An inspection machine needs 240 of these a year: the fixed, level guide on which a camera post of about 4 kg is moved 50 mm by hand and then locked. Measured up from the base plate it stands on, the M10 adjusting screw lies at 39 mm; its 16 mm collar fills the first 4 mm behind the front face, and its nut is 16 mm wide and reaches down to 30.7 mm. The carriage is 40 mm long and grips a 60 degree dovetail, 30 mm wide at its neck at 50 mm height and ending at 60 mm. A plate on the front face is held by two M5 screws, 16 mm either side of centre at 33 mm height; two more M5 screws come up through the base plate, 30 mm back on one side and 95 mm back on the other, each 16 mm off centre. The position must be readable in 5 mm steps.

The guide has to stay straight, resist wear and lock without play, so I mill it from 6061-T6 bar and hard-anodise it. Channel, dovetail and scale are cut in one setting, which keeps the channel parallel to the way, so that the nut clears it over the whole travel. The screw itself is lined up by its nut and by the plate on the front face.

- **Length:** collar 4, travel 50 and carriage 40 make 94 mm. I take 115, which also leaves room for the rear screw, 95 mm back.
- **Section:** 45 mm wide and 60 deep. The depth puts the screw at its 39 mm height without a separate riser.
- **Channel:** 20 mm wide, with its floor at 29 mm. It clears the nut by 2 mm on each side and 1.7 mm below.
- **Threads:** the side walls are 12.5 mm thick, enough for the M5 holes in the front face. The holes from below end more than 13 mm below the level of the channel's floor.
- **Scale:** eleven ticks, 0.3 mm deep and alternately long and short, are read against the carriage's end.

The part in FreeCAD (millimetres):

```python
"""Slide rail. y = -24 lies on the base plate, and z = 0 is the front face. Deep enough to lift the adjusting screw's 28 mm knob 25 clear of the base plate."""

import math
import FreeCAD as App
import Part
from FreeCAD import Vector

PITCH = {3: 0.5, 4: 0.7, 5: 0.8, 6: 1, 8: 1.25, 10: 1.5, 12: 1.75, 16: 2}
WAY_W, WAY_BACK, WAY_TIP, WAY_NECK, WAY_LEAN, SCREW_Y, WAY_CHANNEL = 45, 26, 36, 15, 30, 15, 20
RAIL_BAR = 60
RISER, TICK_PITCH, TICK, TICK_ENDS = RAIL_BAR - WAY_TIP, 5, (1, 0.3), (17, 14)
PORT = (16, 9)
COLLAR = 4
RADIAL_TRAVEL = 50
RAIL_L = 115
RAIL_SCREWS = ((16, -30), (-16, -95))
Y = Vector(0, 1, 0)
Z = Vector(0, 0, 1)


def sin(angle):
    return math.sin(math.radians(angle))


def cos(angle):
    return math.cos(math.radians(angle))


def drill(shape, points, way, d, depth):
    """Holes that enter at the points and run along way."""
    for p in points:
        shape = shape.cut(Part.makeCylinder(d / 2, depth, Vector(*p), way))
    return shape


def tap(shape, points, way, size, depth):
    """Blind tapped holes, drilled three pitches deeper than their thread."""
    shape = drill(shape, points, way, size, depth)
    return drill(shape, points, way, round(size - PITCH[size] + 0.01, 1), depth + 3 * PITCH[size])


def prism(outline, z0, length):
    """A polygon at z0, extruded upwards by length."""
    points = [Vector(x, y, z0) for x, y in outline]
    return Part.Face(Part.makePolygon(points + points[:1])).extrude(Z * length)


PORTS = [(s * PORT[0], PORT[1], 0) for s in (-1, 1)]


def both_sides(half):
    return [*half, *[(-x, y) for x, y in reversed(half)]]


def flank_x(y, off=0):
    """The half width of the 60 degree dovetail at y, so far off its flank."""
    return WAY_NECK + ((y - WAY_BACK) * sin(WAY_LEAN) + off) / cos(WAY_LEAN)


def tick(end, z):
    """A round-ended groove in the tip of the way, from the channel to end."""
    start, r = WAY_CHANNEL / 2, TICK[0] / 2
    a, b = Vector(start, WAY_TIP, z - r), Vector(end, WAY_TIP, z - r)
    c, d = Vector(end, WAY_TIP, z + r), Vector(start, WAY_TIP, z + r)
    outline = Part.Wire([
        Part.LineSegment(a, b).toShape(),
        Part.Arc(b, Vector(end + r, WAY_TIP, z), c).toShape(),
        Part.LineSegment(c, d).toShape(),
        Part.LineSegment(d, a).toShape(),
    ])
    return Part.Face(outline).extrude(Y * -TICK[1])


def slideway(length, bar, travel):
    """A dovetail way with its front face on z = 0; the carriage's end is read against its ticks."""
    head = flank_x(WAY_TIP - 1)
    way = prism(both_sides([(WAY_W / 2, WAY_TIP - bar), (WAY_W / 2, WAY_BACK), (WAY_NECK, WAY_BACK), (head, WAY_TIP - 1), (head, WAY_TIP)]), -length, length)
    way = way.cut(Part.makeBox(WAY_CHANNEL, WAY_TIP, length, Vector(-WAY_CHANNEL / 2, SCREW_Y - WAY_CHANNEL / 2, -length)))
    for k in range(travel // TICK_PITCH + 1):
        way = way.cut(tick(TICK_ENDS[k % 2], -COLLAR - k * TICK_PITCH))
    return tap(way, PORTS, -Z, 5, 14)


bar = slideway(RAIL_L, RAIL_BAR, RADIAL_TRAVEL)
bar = tap(bar, [(x, -RISER, z) for x, z in RAIL_SCREWS], Y, 5, 13)

result = bar.removeSplitter()
Part.show(result)
```
